Under the rear of a wheelbarrow's tray, this member takes 390 N, spread across its width, to two 28 mm steel frame tubes whose tops are level, 202 mm either side of the middle, and which open rearward by 9 degrees each. The tray's floor lies 3 mm above the tube tops and has 7 mm square holes 172.6 mm either side for M6 cup square bolts; below these, level with the tube tops, lie the legs' tabs, 20 mm wide and reaching 15 mm behind the bolts. It must stay put on the tubes when the barrow is jolted, outdoors, and 100,000 are made a year.

The 3 mm between tubes and tray sets the strip's thickness. Flat, and 32 mm wide, it would stand at about 410 MPa over this 404 mm span (19.7 Nm over 48 mm³). Its rear edge is therefore folded down to a height of 16 mm, which gives about 200 mm³ and 100 MPa. The fold is 340 mm long and stands behind the legs' tabs. At the square holes, just past its ends, the stress is about 155 MPa, well within S355.

The ends curl half round the tubes, along their 9 degree splay, so a jolt can't lift the member off and the welds have a long seat. It drops on where the tubes are closer together and slides back until the curls are full. A progressive die pierces, notches and curls it, and the brake makes the fold. It is powder coated after welding.

The part in FreeCAD (millimetres):

```python
"""Rear cross member. A strap whose ends wrap half round the splayed rails; between them its rear edge is folded down."""

import FreeCAD as App
import Part
from FreeCAD import Vector
from math import cos, radians, sin, tan

TUBE_D = 28
SPLAY = 9
MEMBER_T, MEMBER_W, MEMBER_PITCH, CORNER_R = 3, 32, 304, 3
FOLD_L, FOLD_H, FOLD_R = 340, 16, 6  # a folded edge stiffens the rear cross member
LEG_Y = 154
TOE = 3.5
SQUARE = 7
SQUARE_R = 0.5

REAR_RAIL_Y = LEG_Y + MEMBER_PITCH * tan(radians(SPLAY))
REAR_LEG_Y = LEG_Y + MEMBER_PITCH * tan(radians(TOE))

X, Z = Vector(1, 0, 0), Vector(0, 0, 1)


def edges_along(shape, axis):
    """The straight edges parallel to an axis."""
    return [
        e for e in shape.Edges
        if isinstance(e.Curve, Part.Line) and abs(e.tangentAt(e.FirstParameter).dot(axis)) > 0.999
    ]


def square_holes(places, depth):
    """The room for the bolts' necks, so deep to each side of its place."""
    holes = []
    for x, y in places:
        hole = Part.makeBox(SQUARE, SQUARE, 2 * depth, Vector(x - SQUARE / 2, y - SQUARE / 2, -depth))
        holes.append(hole.makeFillet(SQUARE_R, edges_along(hole, Z)))
    return holes


skew = MEMBER_W / 2 * tan(radians(SPLAY))
strap = Part.Face(Part.makePolygon([
    Vector(-MEMBER_W / 2, -REAR_RAIL_Y + skew, 0),
    Vector(MEMBER_W / 2, -REAR_RAIL_Y - skew, 0),
    Vector(MEMBER_W / 2, REAR_RAIL_Y + skew, 0),
    Vector(-MEMBER_W / 2, REAR_RAIL_Y - skew, 0),
    Vector(-MEMBER_W / 2, -REAR_RAIL_Y + skew, 0),
])).extrude(Vector(0, 0, MEMBER_T))

# the wrap is made round the X axis, then set on each rail
w = MEMBER_W / cos(radians(SPLAY))
wrap = Part.Face(Part.makePolygon([
    Vector(-w / 2, 0, TUBE_D / 2),
    Vector(-w / 2, 0, TUBE_D / 2 + MEMBER_T),
    Vector(w / 2, 0, TUBE_D / 2 + MEMBER_T),
    Vector(w / 2, 0, TUBE_D / 2),
    Vector(-w / 2, 0, TUBE_D / 2),
])).revolve(Vector(0, 0, 0), Vector(-1, 0, 0), 180)
wrap = wrap.makeFillet(CORNER_R, [e for e in edges_along(wrap, Z) if e.CenterOfMass.z < 0])
wraps = []
for rail_y, angle in [(REAR_RAIL_Y, SPLAY), (-REAR_RAIL_Y, 180 - SPLAY)]:
    placed = wrap.copy()
    placed.Placement = App.Placement(Vector(0, rail_y, -TUBE_D / 2), App.Rotation(Z, angle))
    wraps.append(placed)

x, y, r, t = MEMBER_W / 2, -FOLD_L / 2, FOLD_R, MEMBER_T
p1 = Vector(x, y, 0)
p2 = Vector(x, y, t)
p3 = Vector(x + r + t, y, -r)
p4 = Vector(x + r + t, y, t - FOLD_H)
p5 = Vector(x + r, y, t - FOLD_H)
p6 = Vector(x + r, y, -r)
outer = Vector(x + (r + t) * sin(radians(45)), y, -r + (r + t) * cos(radians(45)))
inner = Vector(x + r * sin(radians(45)), y, -r + r * cos(radians(45)))
profile = Part.Wire([
    Part.LineSegment(p1, p2).toShape(),
    Part.Arc(p2, outer, p3).toShape(),
    Part.LineSegment(p3, p4).toShape(),
    Part.LineSegment(p4, p5).toShape(),
    Part.LineSegment(p5, p6).toShape(),
    Part.Arc(p6, inner, p1).toShape(),
])
fold = Part.Face(profile).extrude(Vector(0, FOLD_L, 0))
fold = fold.makeFillet(CORNER_R, edges_along(fold, X))

result = (
    strap
    .multiFuse(wraps + [fold])
    .cut(square_holes([(0, -REAR_LEG_Y), (0, REAR_LEG_Y)], MEMBER_T))
    .removeSplitter()
)
Part.show(result)
```
